We need the driven pulley for a robot's forearm roll. It turns a hollow shaft, 40 mm outside, at two thirds of the motor's speed. The motor has a 24-tooth HTD 5M pulley.

Take the shaft's rear end as zero. The belt, 9 mm wide, runs from 2.5 to 11.5 mm ahead of it, and the motor's pulley guides its front edge only. The shaft has a flat 8 mm ahead of zero. A cable tube that turns only with the forearm comes out of the shaft, and the pulley must also carry the ball bearing that steadies it: 42 mm outside, 7 mm wide, lying 3 to 10 mm behind zero. Its outer ring turns with the pulley.

Peak torque is 5.7 N m, and the parts reach 60 °C. A connector below limits the pulley to 80 mm across. 150 a year.

Two thirds of the speed from 24 teeth means 36, which gives 56.2 mm over the teeth. The belt's front edge is already guided, so one flange at the rear is enough, 62.2 mm across.

I turn the pulley from 6061-T6, mill the grooves and hard anodise it against belt wear. The bores and the thread are masked, because a coat of 0.05 mm would close the bores by as much. An M4 set screw through the toothed rim bears on the shaft's flat.

Behind the flange a hub of 53 mm houses the tube's bearing against a shoulder. Its outer ring turns against the load, so it has to be pressed: the bore is 41.98 mm. Aluminium grows more than steel, by about 11.5 × 10⁻⁶ × 42 mm per degree, and that uses up the 0.02 mm at some 61 °C. This is barely enough for a bearing of full size. One may be 0.011 mm smaller, and its grip is gone at some 39 °C, so the outer ring is also set in retaining compound. A retaining ring in a groove keeps the bearing in if the grip goes. The hub stays inside the flange's diameter, which leaves room for a screwdriver past it.

The model, in CadQuery:

```python
"""J4 pulley."""

import math
import cadquery as cq

TIGHT = 0.01  # interference, on the radius, of the ring of a bearing that turns against the load
TUBE_BEARING_D = 42  # a 6806 steadies the tube's rear end
BELT_PITCH = 5
PITCH_LINE = 0.57
GROOVE_DEEP, GROOVE_R, GROOVE_FLARE, GROOVE_TIP_R = 2.2, 1.6, 6, 0.5
J4_PULLEY_TEETH = 36
PULLEY_FLANGE, PULLEY_WIDE = 2, 14


def polar(r, angle):
    return cq.Vector(r * math.cos(math.radians(angle)), r * math.sin(math.radians(angle)))


def steps(*rows):
    """One wall of a turned piece, from rows (diameter, from, to, chamfer at from, chamfer at to); a bore's chamfers are negative."""
    points = []
    for d, start, end, *edge in rows:
        a, b = (*edge, 0, 0)[:2]
        points += [(d / 2 - a, start)] * bool(a) + [(d / 2, start + abs(a)), (d / 2, end - abs(b))] + [(d / 2 - b, end)] * bool(b)
    return points


def pulley_d(teeth):
    return round(teeth * BELT_PITCH / math.pi - 2 * PITCH_LINE, 1)


def belt_grooves(teeth):
    """HTD 5M grooves, the first on +x."""
    rim, along, across = pulley_d(teeth) / 2, polar(1, GROOVE_FLARE), polar(1, GROOVE_FLARE + 90)
    centre = cq.Vector(rim - GROOVE_DEEP + GROOVE_R, 0)
    foot = centre + across * (GROOVE_R + GROOVE_TIP_R)
    straight = math.sqrt((rim - GROOVE_TIP_R) ** 2 - foot.dot(across) ** 2) - foot.dot(along)
    start = centre + across * GROOVE_R
    end = start + along * straight
    tip_centre = foot + along * straight
    tip = tip_centre + tip_centre.normalized() * GROOVE_TIP_R
    tip_angle = math.degrees(math.atan2(tip.y, tip.x))
    groove = (
        cq.Workplane("XY", origin=(0, 0, PULLEY_FLANGE))
        .moveTo(centre.x - GROOVE_R, 0)
        .threePointArc(centre + polar(GROOVE_R, (GROOVE_FLARE + 270) / 2), start)
        .lineTo(end.x, end.y)
        .threePointArc(tip_centre + polar(GROOVE_TIP_R, (GROOVE_FLARE - 90 + tip_angle) / 2), tip)
        .lineTo(tip.x + 1, tip.y)
        .lineTo(tip.x + 1, 0)
        .mirrorX()
        .extrude(PULLEY_WIDE - PULLEY_FLANGE)
        .val()
    )
    return cq.Workplane("XY").polarArray(0, 0, 360, teeth).eachpoint(lambda loc: groove.moved(loc))


CIRCLIP_GROOVE = 1.85
CIRCLIP_D = 44.5
CIRCLIP_AT = -11
PULLEY_D = pulley_d(J4_PULLEY_TEETH)
BORE = 40

outside = steps(
    (53, -16, 0, 0.5),
    (PULLEY_D + 6, 0, PULLEY_FLANGE, 0.3, 0.3),
    (PULLEY_D, PULLEY_FLANGE, PULLEY_WIDE, 0, 0.3),
)
inside = steps(
    (TUBE_BEARING_D - 2 * TIGHT, -16, -3, -0.5),
    (37, -3, 0),
    (BORE, 0, PULLEY_WIDE, 0, -0.5),
)

circlip_groove = (
    cq.Workplane("XY", origin=(0, 0, CIRCLIP_AT - CIRCLIP_GROOVE / 2))
    .circle(CIRCLIP_D / 2)
    .extrude(CIRCLIP_GROOVE)
)
set_screw_tap = (
    cq.Workplane("YZ", origin=(PULLEY_D / 2, 0, 8))
    .circle(4 / 2)
    .extrude(-((PULLEY_D - BORE) / 2 + 1))
)

pulley = (
    cq.Workplane("XZ")
    .polyline(outside + inside[::-1])
    .close()
    .revolve(360, (0, 0, 0), (0, 1, 0))
    .cut(circlip_groove)
    .cut(belt_grooves(J4_PULLEY_TEETH))
    .cut(set_screw_tap)
)

result = pulley
```
